Design the gas nozzle of a 350 A robot welding torch. Lengths count forward from the shoulder of the insulating seat that carries it.

The seat has an M18x1 outside thread from 2 to 18 mm. A ceramic gas diffuser follows: its flange, 16.8 mm across, lies at 20 to 25.9 mm and has to be kept from sliding forward; its body is 14 mm across and ends at 40 mm. Gas leaves through holes in that body. The contact tip, 9 mm across, is live and ends at 78 mm, and should sit slightly inside the nozzle. A white insulating ring behind the shoulder must not be covered.

Expect arc heat, spatter and knocks against the work. The mouth should be slim enough to get into corners. It is unscrewed by hand for cleaning. One per robot, 1,200 a year.

Heat from the arc has to spread away from the mouth, so the nozzle is copper, turned from tube and nickel-plated to keep spatter from sticking.

It is 80 mm long, which leaves the contact tip 2 mm inside. The 16 mm bore gives 3.5 mm round the 9 mm tip for gas, and keeps spatter from bridging to live metal quickly. Round the diffuser there is still 1 mm.

The rear is bored 17 mm and tapped M18x1. Where that bore meets the 16 mm one, at 26 mm, a step stands 0.1 mm in front of the diffuser's 16.8 mm flange and keeps it in place. No extra ring is needed.

The outside is 21 mm, level with the seat's shoulder, with 1.5 mm of wall outside the thread. Over the last 20 mm it tapers to 18.6 mm for access to corners, which leaves 1.3 mm of wall at the mouth.

CAD program (CadQuery, mm):

```python
"""Nozzle. z points forward, and the shoulder of the seat lies at z = 12, so heights here are 12 more than lengths from the shoulder."""

import math
import cadquery as cq

# (radius, height), with the 0.3 chamfers drawn in
NOZZLE = [
    (9.2, 12.3), (9.5, 12), (10.2, 12), (10.5, 12.3),
    (10.5, 72), (9.3, 92),
    (8.3, 92), (8, 91.7),
    (8, 38), (8.5, 38), (8.5, 15), (9.2, 15),
]

# M18 x 1, tapped 17 deep from z = 15, drilled two pitches deeper
d, pitch, thread = 18, 1, 17
r, core = d / 2, (d - pitch) / 2
depth = thread + 2 * pitch
point = 140

nozzle = cq.Workplane("XZ").polyline(NOZZLE).close().revolve(360, (0, 0), (0, 1))

# The hole's sketch plane has its y axis pointing out of the mouth, along -z
nozzle_tap = (
    cq.Workplane(cq.Plane(origin=(0, 0, 15), xDir=(1, 0, 0), normal=(0, 1, 0)))
    .polyline([
        (0, -depth - core * math.tan(math.radians(90 - point / 2))),
        (core, -depth),
        (core, -thread),
        (r, -thread),
        (r, 0),
        (0, 0),
    ])
    .close()
    .revolve(360, (0, 0), (0, 1))
)

result = nozzle.cut(nozzle_tap)
```
